- Both rear suspension arms of a tracked robot swing on this shaft, one on each side of the hull, through 28 degrees.
- Datum: the hull's middle; distances are to each side.
- Two aluminium blocks with 10 mm bores hold the shaft, from 140 to 149 mm. An M4 set screw in the top of each bears on it and keeps it from turning and sliding.
- Each arm has flanged polymer bushes with a bore of 10.04 mm. With their flanges they reach from 149.3 to 180 mm.
- The arms must not slide off, and must come off for service with hand tools.
- Load: up to 420 N across the shaft at 177 mm on each side, at the end of the arms' travel (an estimate).
- Room ends at 207 mm.
- Wet and gritty; the bushes run dry.
- 100 a year.

Dry polymer bushes want a smooth shaft that doesn't rust, so this is stainless 303, ground to 9.97 mm. That slides through the blocks and leaves the bushes 0.07 mm of play.

One shaft crosses the whole hull, so the bending from the two arms balances through it, though not wholly. Left free, the shaft would lean 1.2 degrees in the blocks under full load, and 0.03 mm of clearance over 9 mm lets it lean only 0.2. So the side walls are twisted too and take a share, which the next sum leaves to the shaft. With both sides fully loaded, the moment about a block's middle is 420 × 32.5 = 13,650 N mm. On a section modulus of 98 mm³ that makes 139 N/mm², against a yield of about 240.

A clip in a groove keeps each arm on, and it comes off with pliers. The groove starts at 180.4 mm, 0.4 mm beyond the bush. With the 0.3 mm at the block, that gives the arm 0.7 mm of end play. It is 1.1 mm wide and 8 mm across at its floor. It lies outboard of the load, where the shaft hardly bends, so the notch costs no strength. The shaft ends 2 mm beyond it, at 183.5 mm.

The part in CadQuery (millimetres):

```python
"""Rear shaft."""

import cadquery as cq

EDGE = 0.3  # lead-in on turned pieces
TRACK_X = 177
REAR_PIVOT = (102, 98)
CARRIER_BOLT = (176, 30)
SHAFT_D = 10
HUB_ROOM = 1.4
REAR_ARM = dict(ends=(REAR_PIVOT, CARRIER_BOLT), radii=(11, 6), sleeve=11, hub=2, outer=[(45, 2), (49, 20)], inner=[(54, -23), (60, -14)], fork=28, gap=17, dowel=15, pin=30)
REAR_SHAFT = (SHAFT_D - 0.03, -183.5, 183.5)
CLIP_X, CLIP_GROOVE = TRACK_X + REAR_ARM["hub"] + HUB_ROOM, (8, 1.1)  # DIN 6799

d, start, end = REAR_SHAFT
shaft = (
    cq.Workplane("XY", origin=(0, 0, start))
    .circle(d / 2)
    .extrude(end - start)
    .faces("<Z or >Z")
    .edges()
    .chamfer(EDGE)
)

for side in (-1, 1):
    groove = (
        cq.Workplane("XY", origin=(0, 0, side * (CLIP_X + CLIP_GROOVE[1] / 2)))
        .circle(CLIP_GROOVE[0] / 2 + 2)
        .circle(CLIP_GROOVE[0] / 2)
        .extrude(CLIP_GROOVE[1] / 2, both=True)
    )
    shaft = shaft.cut(groove)

result = shaft
```
